This is the cover over the plug bay in the back of a small quadcopter, and the face the buyer sees first. It also guides the power button. Datum: centre line, y forward from the rotors' centre, z up from the floor.

- Seat: a recess 18.9 x 67.5, corners R4.15, centred at y -4.1, 1.1 deep, with a 1.15 mm ledge all round. The back is curved R500 lengthwise and R70 across, highest at z 36, y -4.
- Catches: at y 21 and y -26 on both sides, in notches 4.6 wide; faces at x ±9.45, undersides at z 27.8.
- A free notch 6.2 wide in the ledge at the tail.
- Button: 8 mm square, R2.2, at y 19.5, moving upright. Its flange, 9.8 square, has its top at z 32.0 at rest and may rise 0.4.
- It must come off for repairs without damage, and no fastener may show.
- Moulds have no slides. 200,000 a year.

With no visible fastener allowed, four hooks hold the panel. They are 4 mm wide and about 1.15 thick, and bend 0.6 mm over some 6.6 mm: 1.5 x 1.15 x 0.6/6.6² = 2.4 % strain, fair for ABS that is snapped only now and then. Their backs slope at 45°, so a firm prise releases them. But the gap round the panel gives a blade no hold: it is only 0.15, and the ledge lies 1.0 deep under the panel's edge. So the plate has a nick right through it in the middle of its front edge, 4 wide and 2 deep (y 27.5 to 29.5); this opens 1.0 past the ledge, and a small screwdriver 0.5 thick, its handle toward the nose, gets under the plate there. It levers on the recess's front rim, which a strip of tape guards from marks.

The barbs stand outside the panel's edge, so fingers of the cavity can form them from above without slides.

The plate is 1.2 thick, so it stands 0.1 proud of the back, and it is 0.15 smaller than its recess on each side. Its top edge is rounded by 0.4.

Around the button a collar runs down to z 32.4. It guides the button with 0.15 a side and stops its flange after 0.4 of lift.

A lug under the tail edge sits in the free notch and takes the gate, so the mark is hidden.

The model, in CadQuery:

```python
"""Top panel."""

import math
import cadquery as cq

WALL = 1.0
PLAY = 0.15  # a side, between mouldings
Z_TOP = 36
ARCH_R, ARCH_Y, CROWN_R = 500, -4, 70  # its back, along and across
TAIL_Y = -50.7
PLAN_HALF = 13.8
FORK_Y = 40.1
PANEL_W, PANEL_L, PANEL_R, PANEL_Y, PANEL_T = 18.6, 67.2, 4, -4.1, 1.1
HOOK_YS, HOOK_W, HOOK_T, HOOK_BARB, HOOK_NOSE, Z_CATCH = (21, -26), 4, 1.05, 0.6, 2.4, 27.8
LUG_W = 5
Z_LUG = 31.4
BUTTON_W, BUTTON_R, BUTTON_Y = 8, 2.2, 19.5
Z_COLLAR = 32.4
COLLAR_WALL = 1.2
COLLAR_LEAD_IN = 0.35
NICK_W, NICK_DEEP, NICK_R = 4, 2, 0.5  # in the front edge; it reaches past the ledge, so a screwdriver gets under the plate
PANEL_TAIL = PANEL_Y - PANEL_L / 2


def tan(degrees):
    return math.tan(math.radians(degrees))


def arch_angle(y):
    return math.degrees(math.asin((y - ARCH_Y) / ARCH_R))


def on_arch(section, y):
    """A section of the fuselage, stood square to its back at y."""
    z = Z_TOP - ARCH_R
    return section.rotate(cq.Vector(0, ARCH_Y, z), cq.Vector(-1, ARCH_Y, z), arch_angle(y))


def along_arch(section, y0, y1):
    return [on_arch(section, y) for y in (y0, (y0 + y1) / 2, y1)]


def back(top, bottom):
    """The layer of the fuselage's back between two depths, wider than the panel."""
    top_edge, bottom_edge = (
        math.sqrt((CROWN_R - depth) ** 2 - PLAN_HALF**2) - CROWN_R for depth in (top, bottom)
    )
    layer = (
        cq.Workplane("XZ", origin=(0, ARCH_Y, Z_TOP))
        .moveTo(PLAN_HALF, top_edge)
        .threePointArc((0, -top), (-PLAN_HALF, top_edge))
        .lineTo(-PLAN_HALF, bottom_edge)
        .threePointArc((0, -bottom), (PLAN_HALF, bottom_edge))
        .close()
        .val()
    )
    return cq.Workplane(obj=cq.Solid.makeLoft(along_arch(layer, TAIL_Y, FORK_Y)))


def rounded(width, length, radius, y, more, z0, z1, draft=0.0):
    """A rounded rectangle on the centre line, grown by more at z0, and narrowing by the draft toward z1."""

    def outline(grown):
        return cq.Sketch().rect(width + 2 * grown, length + 2 * grown).vertices().fillet(radius + grown)

    base = cq.Workplane("XY", origin=(0, y, z0))
    if not draft:
        return base.placeSketch(outline(more)).extrude(z1 - z0)
    end = outline(more - abs(z1 - z0) * tan(draft)).moved(cq.Location(cq.Vector(0, 0, z1 - z0)))
    return base.placeSketch(outline(more), end).loft(ruled=True)


def panel_prism(more, z0=Z_CATCH, z1=Z_TOP + 2):
    return rounded(PANEL_W, PANEL_L, PANEL_R, PANEL_Y, more, z0, z1)


def button_prism(more, z0, z1, draft=0.0):
    return rounded(BUTTON_W, BUTTON_W, BUTTON_R, BUTTON_Y, more, z0, z1, draft)


def panel_hook(y):
    """A snap hook under the panel's right edge; its back slopes at 45 degrees, so the panel can be prised off to reach the plugs."""
    edge, catch, barb = PANEL_W / 2, Z_CATCH - 0.05, PANEL_W / 2 + PLAY + HOOK_BARB
    root = Z_TOP - (y - ARCH_Y) ** 2 / (2 * ARCH_R) - PANEL_T
    return (
        cq.Workplane("XZ", origin=(0, y, 0))
        .polyline(
            [
                (edge - HOOK_T, catch - HOOK_NOSE),
                (edge - 0.2, catch - HOOK_NOSE),
                (barb, catch - HOOK_BARB - 0.3),
                (barb, catch - HOOK_BARB),
                (edge + 0.09, catch + PLAY - 0.09),
                (edge + 0.02, root),
                (edge - HOOK_T - 0.1, root),
            ]
        )
        .close()
        .extrude(HOOK_W / 2, both=True)
    )


panel = back(-0.1, PANEL_T).intersect(panel_prism(0))
panel = panel.faces(">Z").edges().fillet(0.4)

under_skin = back(-4, PANEL_T / 2)
panel = (
    panel.union(button_prism(PLAY + COLLAR_WALL, Z_COLLAR, Z_TOP).cut(under_skin))  # guides the button
    .cut(button_prism(PLAY, Z_COLLAR - 1, Z_TOP + 1))
    .cut(button_prism(PLAY + COLLAR_LEAD_IN, Z_COLLAR, Z_COLLAR + 1, 30))
)

for y in HOOK_YS:
    hook = panel_hook(y)
    panel = panel.union(hook).union(hook.mirror("YZ"))

lug = cq.Workplane("XY", origin=(0, PANEL_TAIL, Z_LUG)).box(
    LUG_W, WALL, Z_TOP - Z_LUG, centered=(True, False, False)
)
panel = panel.union(lug.cut(under_skin))
panel = panel.cut(
    rounded(NICK_W, 2 * NICK_DEEP, NICK_R, PANEL_Y + PANEL_L / 2, 0, Z_COLLAR, Z_TOP)
)  # to prise the panel off

result = panel
```
